At the back of a small sweeping toy, one radial plate must hold the card band and also pass the wheels' load, up to 20 N acting 19 mm behind the drum's centre, into the deck. With distances taken rearward from the drum's centre and heights from the pad's underside, it meets the band at 49 mm (heights 12 to 46), a 2.85 mm plywood deck of 47 mm radius with its underside at 41 and its 2.75 mm slot ending at 38.5 mm, and a crosswise wheel beam of 2.85 mm sheet from 23 to 25.85 mm, whose own slot runs from its top at height 16 down to 11. Above the deck a cover reaches back to 34.7 mm, below it the motor's leads come down to height 19 as far as 30 mm back, and a child fits all of it by hand, 100,000 times a year, with no plastic.

The wheel beam stands 23 mm behind the centre, but the band is at 49 mm, so the plate needs a foot that reaches forward. Laser-cut plywood of 2.85 mm makes plate and foot in one piece.

- **Toe:** it reaches 10.5 mm inward from the 19 mm wide plate and is 11 mm high. Its top, at height 18, stays under the motor's leads. Where the beam's slot leaves 7 mm of wood, 20 N x 6.8 mm gives 136 N mm on 23 mm³, or 6 MPa.
- **Beam slot:** it opens downward and is 4 mm deep, so the robot's weight presses the beam home.
- **Deck slot:** 8.5 mm deep from the inner edge and 2.75 mm wide, a push fit.
- **Set-back:** above the deck the inner edge steps back by 5.4 mm, which clears the cover by 0.7 mm. A straight edge would run into it.

The model, in build123d:

```python
"""Rear upright. Origin on the line of the plate's inner edge, level with its lower edge: 30 behind the drum's centre, 7 above the pad's underside; x rearward, y up."""

import math
from build123d import *

LEAD = 0.4
BAND_R = 50
BAND_T = 1
BAND_IN = BAND_R - BAND_T
PLY = 2.85  # nominal 3 mm basswood plywood
SLOT = PLY - 0.1  # push fit without glue
DECK_Z = 41  # underside
LAP_R = 38.5  # where the slots of deck and upright bottom on each other
UPRIGHT_W, UPRIGHT_H, UPRIGHT_R = 19, 45, 3
UPRIGHT_Z = 7
SET_BACK = 5.4
TOE_L, TOE_H, TOE_R, TOE_LAP = 10.5, 11, 1.5, 4  # its toe reaches under the gear motor and carries the wheel beam
BEAM_Y = 23


def lap_slot(mouth, bottom):
    """Half of a cross-lap along x, with a lead-in at its mouth."""
    way = math.copysign(1, bottom - mouth)
    side = [(mouth - way, SLOT / 2 + LEAD + 1), (mouth + way * LEAD, SLOT / 2), (bottom, SLOT / 2)]
    points = side + [(x, -y) for x, y in reversed(side)]
    return points if way < 0 else points[::-1]


DECK_LEVEL = DECK_Z + PLY / 2 - UPRIGHT_Z  # the middle of an upright's slot, over its foot
UPRIGHT_IN = BAND_IN - UPRIGHT_W


def round_corners(sketch, corners, r):
    fillet([sketch.vertices().sort_by_distance((x, y, 0))[0] for x, y in corners], r)


toe = [(0, TOE_H), (-TOE_L, TOE_H), (-TOE_L, 0)]
back = [(UPRIGHT_W, 0), (UPRIGHT_W, UPRIGHT_H), (SET_BACK, UPRIGHT_H)]
with BuildPart() as upright:
    with BuildSketch() as outline:
        Polygon(*toe, *back, (SET_BACK, DECK_LEVEL), (0, DECK_LEVEL), align=None)
        round_corners(outline, back, UPRIGHT_R)
        round_corners(outline, toe, TOE_R)
        with Locations((0, DECK_LEVEL)):
            Polygon(*lap_slot(0, LAP_R - UPRIGHT_IN), align=None, mode=Mode.SUBTRACT)
        round_corners(outline, [(SET_BACK, DECK_LEVEL + SLOT / 2)], LEAD)
        with Locations(Pos(BEAM_Y + PLY / 2 - UPRIGHT_IN, 0) * Rot(0, 0, 90)):
            Polygon(*lap_slot(0, TOE_LAP), align=None, mode=Mode.SUBTRACT)
    extrude(amount=PLY)

result = upright.part
```
